- Two frames, one on each face, clamp the line choke of an induction heater and carry it on a steel shelf. 2,000 are needed a year.
- Datum: the middle of the core's lower edge, on the face where the frame lies.
- Core: 96 mm wide, 80 high, 36 thick. It is an E-shaped stack 64 high with a loose yoke on top. Holes for M4 run through it 40 either side, at heights 8 (stack) and 72 (yoke). The frames must keep the yoke on the stack.
- Winding: bulges 12 out of the face, 56 wide, from 19 to 61 up.
- Shelf: its top lies 6 below the datum. Its M4 nuts are 40 either side and 13 out from the face, and are reached from above.
- Load: the choke weighs about 2.4 kg. With the cabinet laid on its back, 24 N pulls square to the two frames, 40 above the datum.
- Dry air, with mains hum.

The yoke's bolts do not pass through the E, so only the frames join the two. Each is therefore one closed ring of sheet, bolted to the stack at the bottom and to the yoke at the top.

It is laser-cut from 1.2 mm DC01, bent once and zinc plated. The window of 64 x 48 mm clears the winding by 4 mm at the sides and 3 mm above and below. The 16 mm of sheet left round it lies on the core's limbs and clamps them.

The foot turns outward, away from the core, and its two holes are 80 mm apart. They lie outside the 56 mm winding, so a driver comes straight down to the screws. The foot's underside is 6 mm below the core, as the shelf asks.

With the cabinet on its back, each frame takes 12 N at 46 mm above the shelf. Across the foot's two holes that is 12 x 46 / (87 x 1.2² / 6) = 26 MPa, which is little for steel. The frame is symmetrical, so one part serves both faces.

The model, in CadQuery:

```python
"""Choke frame. The origin lies 18 mm behind the datum, in the middle of the core's thickness; y points up and z out of the face."""

import cadquery as cq

CLEAR = {3: 3.4, 4: 4.5, 5: 5.5, 6: 6.6, 8: 9}
CAB_T = 1.2
CHOKE_TONGUE = 32
CHOKE_STACK = 36
CHOKE_LIFT = 6
CHOKE_FOOT_SCREWS = (80, 62)

CHOKE_LIMB = CHOKE_TONGUE / 2
CHOKE_BOLTS = [(x * CHOKE_LIMB, y * CHOKE_LIMB) for y in (0.5, 4.5) for x in (-2.5, 2.5)]

limb, z, sole = CHOKE_LIMB, CHOKE_STACK / 2, -CHOKE_LIFT
top = CHOKE_FOOT_SCREWS[1] / 2 + 8

# Sheet with a square bend of inside radius CAB_T
frame = (
    cq.Workplane("YZ")
    .moveTo(5 * limb, z)
    .lineTo(sole + 2 * CAB_T, z)
    .tangentArcPoint((sole, z + 2 * CAB_T), relative=False)
    .lineTo(sole, top)
    .lineTo(sole + CAB_T, top)
    .lineTo(sole + CAB_T, z + 2 * CAB_T)
    .tangentArcPoint((sole + 2 * CAB_T, z + CAB_T), relative=False)
    .lineTo(5 * limb, z + CAB_T)
    .close()
    .extrude(3 * limb, both=True)
)

# Window for the coil
window = cq.Workplane("XY").center(0, 2.5 * limb).rect(4 * limb, 3 * limb).extrude(CHOKE_STACK)

# Holes for the bolts through the stack and the yoke
bolts = cq.Workplane("XY").pushPoints(CHOKE_BOLTS).circle(CLEAR[4] / 2).extrude(CHOKE_STACK)

# Holes for the screws through the foot
screws = (
    cq.Workplane("XZ", origin=(0, sole, 0))
    .pushPoints([(way * CHOKE_FOOT_SCREWS[0] / 2, CHOKE_FOOT_SCREWS[1] / 2) for way in (-1, 1)])
    .circle(CLEAR[4] / 2)
    .extrude(-CAB_T)
)

result = frame.cut(window).cut(bolts).cut(screws)
```
